Two side plates form the frame of a worm-driven gripper. Please design the plate; we fit 240 a year.

Take the point midway between the two worm wheels as datum, x toward the fingertips. The plates lie against flats 15.4 mm apart on a 44 mm spindle nose (x = -24 to -15.5), which has clear holes for M4 at x = -19.75, y = ±13. In front they hold a block from x = 15 to 23, with clear holes for M3 at x = 19, y = ±6.5. The wheels' 12 mm hubs turn in the plates at x = 0, y = ±20.3, and 5 mm pins for the outer finger bars sit at x = -10, y = ±40.3.

The worm between the plates is 16.8 mm across from x = -7 to 7, with a 15.8 mm collar behind it and a 16 mm thrust washer between collar and nose. The finger levers pass outside, 13.3 mm from the middle plane. With the jaws wide open a hub presses on its hole with 3.4 kN, a pin with 2.9 kN.

The levers leave 5.6 mm for a plate, and I use 5.3. The hub's hole then bears 3,400/(12 × 5.3) = 53 MPa and the pin's hole 2,900/(5 × 5.3) = 109 MPa. Both are well below the yield of 6061-T6, about 275 MPa, so flat bar of that alloy will do, milled on the inner face first.

The worm is wider than the gap between the plates: its radius is 8.4 mm and the plate's face lies at 7.7. A pocket 1.6 mm deep and 11 mm wide clears thread, collar and thrust washer by at least 0.8 mm.

At each pair of screw places one hole is tapped and the other is clear. Turned over, the same plate then serves the other side, and the screws go in from both sides without nuts. The pin holes are 4.97 mm, for a press fit. The outline widens to about 93 mm to carry them, and narrows to 19 mm at the front block.

CAD program (CadQuery, mm):

```python
"""Main cheek. The brief's datum lies at x = 82 here; z = 0 is the plate's inner face, 7.7 from the middle plane."""

import math
import cadquery as cq

OUTER_PIVOT = (-10, 20)
MODULE, STARTS, TEETH, LEAD = 1.25, 1, 21, 5
PIVOT, INNER, OUTER = 82, 7.7, 13
NOSE, NOSE_D, BOLT_Y = (58, 66.5), 44, 13
BRIDGE, BRIDGE_Y = (97, 105), 6.5
SCREW, HUB = 3, 12
CLEAR = {2: 2.4, 2.5: 2.9, 3: 3.4, 4: 4.5, 5: 5.5, 6: 6.6}
PIN_HOLE = 4.97


def sin(a):
    return math.sin(math.radians(a))


def cos(a):
    return math.cos(math.radians(a))


def worm_d():
    return MODULE * STARTS / sin(LEAD)


def wheel_d():
    return MODULE * TEETH / cos(LEAD)


def centres():
    return round((worm_d() + wheel_d()) / 2, 1)


def both(points):
    """Points above the x axis, and their mirror images on the way back."""
    return [*points, *((px, -py) for px, py in reversed(points))]


def grip_thread_l():
    return round(11 * MODULE)


def bridge_screws():
    return [(sum(BRIDGE) / 2, s * BRIDGE_Y) for s in (-1, 1)]


def cheek_bolts():
    return [(sum(NOSE) / 2, s * BOLT_Y) for s in (-1, 1)]


def cheek(wing):
    """Two of them hold the wheels between them; the bolts pass one and screw into the other, each from its own side."""
    y, edge, room, half = centres(), BRIDGE_Y + SCREW, grip_thread_l() / 2 + 1.5, 5.5
    thickness = OUTER - INNER
    # x, y, corner radius
    corners = [
        (BRIDGE[1], edge, 1.5),
        (PIVOT + HUB, edge, 3.2),
        (PIVOT + HUB / 2 + 2.5, y + HUB / 2, 3),
        *wing,
        (NOSE[0], NOSE_D / 2, 2),
    ]
    plate = cq.Workplane("XY").polyline(both([c[:2] for c in corners])).close().extrude(thickness)
    for px, _, r in corners:
        plate = plate.edges("|Z").filter(lambda e: abs(e.Center().x - px) < 0.01).fillet(r)

    # room for the worm and its collar
    start = NOSE[1] - 1.6
    pocket = (
        cq.Workplane("XY")
        .box(PIVOT + room - start, 2 * half, 1.6, centered=(False, True, False))
        .edges("|Z")
        .fillet(1.6)
        .translate((start, 0, 0))
    )
    plate = plate.cut(pocket)

    for points, d in [
        ([(PIVOT, -y), (PIVOT, y)], HUB),
        (cheek_bolts()[:1], SCREW + 1),
        (cheek_bolts()[1:], CLEAR[SCREW + 1]),
        (bridge_screws()[:1], SCREW),
        (bridge_screws()[1:], CLEAR[SCREW]),
        ([(PIVOT + OUTER_PIVOT[0], s * (y + OUTER_PIVOT[1])) for s in (-1, 1)], PIN_HOLE),
    ]:
        plate = plate.cut(cq.Workplane("XY").pushPoints(points).circle(d / 2).extrude(thickness))
    return plate


x, y = PIVOT + OUTER_PIVOT[0], centres() + OUTER_PIVOT[1]

result = cheek([(x + 4, y + 6, 6), (x - 7, y + 6, 6)])
```
